At each end of a library robot a laser scanner looks out through a low slot. I need the slot's back wall, which also carries the plastic sill below it. Make 300 a year.

Measure from the robot's centre and the floor. The chassis' underside is at 82, with M4 threads 235 out and 140 to each side. The sill's inner face lies at 42, and its two M4 screws come down 262 out and 155 to each side. The scanner's head is a Ø54 cylinder centred 274 out, and the wall must stay behind it. Two M16 ultrasonic sensors look outward at height 62, 100 to each side.

If the robot drives into something, up to 150 N arrives at the bumper under the sill, 60 below the chassis. Hands reach in here for cleaning.

A Z section does it in one piece: the top flange goes inward under the chassis, the wall drops 40, and the bottom flange goes outward under the sill. It is laser-cut from 2.28 mm 5052 and bent, 330 long.

The back of the scanner's head comes to 274 − 27 = 247. A wall with its face there would touch it, with nothing left for the paint, the bends' tolerance and the screws' play. So the wall stands 1 behind the head, with its face 246 out. Its two Ø16.3 sensor holes sit midway between the bends, where the nuts have flat metal. The sill's screws are out of a spanner's reach once the slot is closed, so the bottom flange has holes for clinch nuts.

A hit of 150 N, 60 below the chassis, bends the top of the wall with 9 N·m. Over a 330 × 2.28 section that is about 31 MPa, well within 5052-H32. The open edges are broken on the mill because hands reach them, and the piece is powder coated black.

The model, in build123d:

```python
"""Slot liner. The black back wall of a scanner slot; it hangs under the chassis and carries the sill."""

from build123d import *

THIN = 1.52
SHEET = 2.28
THICK = 3.04
PLATE = 4.76
LAP_T = 2
CLEAR = {3: 3.4, 4: 4.5, 5: 5.5, 6: 6.6}
CLINCH_HOLE = 5.4
BEND_R = {THIN: 2, SHEET: 2.5, THICK: 4, PLATE: 5, LAP_T: 20}
CHASSIS_Z = 82
WALL = 3
SLOT_Y = 248
SILL_Z = 45
SONAR_X = 100
SONAR_Z = 62
LINER_HALF, LINER_FLANGE, LINER_SCREW, SILL_SCREW = 165, 22, (140, 235), (155, 262)


def near(shapes, *points):
    """The vertex or edge nearest to each point."""
    return [shapes.sort_by_distance(point)[0] for point in points]


def facing(point, way, across=None):
    """A place whose z points along way."""
    return Plane(point, x_dir=across, z_dir=way).location


def bent(*points, t=SHEET):
    """The section of a bent strip: one face follows the points, and the metal lies to their left."""
    points = [Vector(p) for p in points]
    ways = [(b - a).normalized() for a, b in zip(points, points[1:])]
    lefts = [Vector(-w.Y, w.X) for w in ways]
    far = [p + (a + b) * (t / (1 + a.dot(b))) for p, a, b in zip(points, lefts[:1] + lefts, lefts + lefts[-1:])]
    with BuildSketch() as section:
        Polygon(*points, *far[::-1], align=None)
        for k, (a, b) in enumerate(zip(ways, ways[1:]), 1):
            inside, outside = (far[k], points[k]) if a.cross(b).Z > 0 else (points[k], far[k])
            fillet(near(section.vertices(), inside), BEND_R[t])
            fillet(near(section.vertices(), outside), BEND_R[t] + t)
    return section.sketch


floor = SILL_Z - WALL
face = SLOT_Y - 2  # of the wall, 1 behind the scanner's head
with BuildPart() as liner:
    with BuildSketch(Plane.YZ):
        add(bent((SLOT_Y + LINER_FLANGE + 2, floor), (face, floor), (face, CHASSIS_Z), (SLOT_Y - LINER_FLANGE, CHASSIS_Z)))
    extrude(amount=LINER_HALF, both=True)
    for side in (-1, 1):
        with Locations((side * LINER_SCREW[0], LINER_SCREW[1], CHASSIS_Z)):
            Hole(CLEAR[4] / 2, 3)
        with Locations((side * SILL_SCREW[0], SILL_SCREW[1], floor)):
            Hole(CLINCH_HOLE / 2, 3)
        with Locations(facing((side * SONAR_X, face, SONAR_Z), (0, 1, 0))):
            Hole(8.15, 4)

result = liner.part
```
